- Holds a plastic sliding pad under a carriage block while the carriage is pushed to and fro along a steel beam.
- Datum: pad centre; x across the beam, y along it.
- Pad: PA6, 180 (x) × 160 (y) × 20 mm high. It takes up water and, soaked through, grows by about 2.5%: 4.5 mm in x and 4 mm in y.
- Block above: flat steel underside, 220 mm wide in y. Carriage walls stand 291 mm apart in x.
- The pad carries 120 kN. Dry friction of 0.4 drags it along y with 48 kN, either way.
- At least 6 mm of the pad's height must stay free for wear.
- Wet, dirty surroundings; 160 a year.

Screws through the pad would cost wear depth, so it sits in a pocket: a flat frame welded under the block, laser cut from 12 mm S355.

The drag sets the depth. The pad pushes with its 180 mm edge, so 48,000 / (180 × 12) = 22 MPa on the plastic. Of the pad's 20 mm, 8 mm stand free for wear before steel could meet steel.

The window is 185 × 165 mm, which leaves the pad 5 mm to grow. A soaked pad needs 4.5 mm in x and 4 mm in y. With a closer fit of 1.5 mm it would lack 3 mm in x and 2.5 mm in y, jam in the frame and not come out. The narrower bars are still 19.5 mm wide. Outside, the frame measures 240 × 204 mm. That leaves an 8 mm ledge on each side of the 220 mm block for the fillet weld, and about 25 mm to each carriage wall. The outer corners are rounded to 10 mm so that the weld can run round them.

The part in build123d (millimetres):

```python
"""Shift pad keeper."""

import functools
from typing import NamedTuple
from build123d import *

S355 = "structural steel S355"
BLACK = "#23252a paint"


class Section(NamedTuple):
    """Bar stock: box, rect, tube or round."""
    kind: str
    w: float
    h: float = 0
    wall: float = 0

    @property
    def corner(self):
        return 2 * self.wall


def rect(x0, y0, x1, y1, r=0):
    return [(x0, y0, r), (x1, y0, r), (x1, y1, r), (x0, y1, r)]


def centred(w, h, r=0, x=0, y=0):
    return rect(x - w / 2, y - h / 2, x + w / 2, y + h / 2, r)


def outline(points):
    """A sketch through corners (x, y) or (x, y, radius)."""
    with BuildSketch() as sketch:
        Polygon(*[p[:2] for p in points], align=None)
        for x, y, r in (p for p in points if len(p) > 2 and p[2]):
            fillet(sketch.vertices().sort_by_distance((x, y, 0))[0], r)
    return sketch.sketch


def plate(t, corners, holes=None, windows=()):
    """A plate about the XY plane. holes: {diameter: centres}; windows: further outlines."""
    with BuildPart() as part:
        with BuildSketch():
            add(outline(corners))
            for window in windows:
                add(outline(window), mode=Mode.SUBTRACT)
            for d, centres in (holes or {}).items():
                with Locations(*centres):
                    Circle(d / 2, mode=Mode.SUBTRACT)
        extrude(amount=t / 2, both=True)
    return part.part


PIECES = {}


def listed(name, entry):
    PIECES[name] = entry
    return functools.cache


def made(name, material, finish, **more):
    return listed(name, {"folder": name.lower().replace(" ", "_"), "material": material, "finish": finish, **more})


PAD_H = 20
BLOCK = Section("rect", 220, 60)
SHIFT_PAD, SHIFT_PAD_L, KEEPER_T = Section("rect", 180, PAD_H), 160, 12


@made("Shift pad keeper", S355, BLACK)
def make_shift_pad_keeper():
    """The pocket of a shift pad, with 5 mm of room for it to swell; a soaked pad needs 4.5 mm. Its edge takes the pad's 48 kN of drag at 22 MPa."""
    return plate(KEEPER_T, centred(SHIFT_PAD.w + 60, BLOCK.w - 16, 10), windows=[centred(SHIFT_PAD.w + 5, SHIFT_PAD_L + 5)])


result = make_shift_pad_keeper()
```
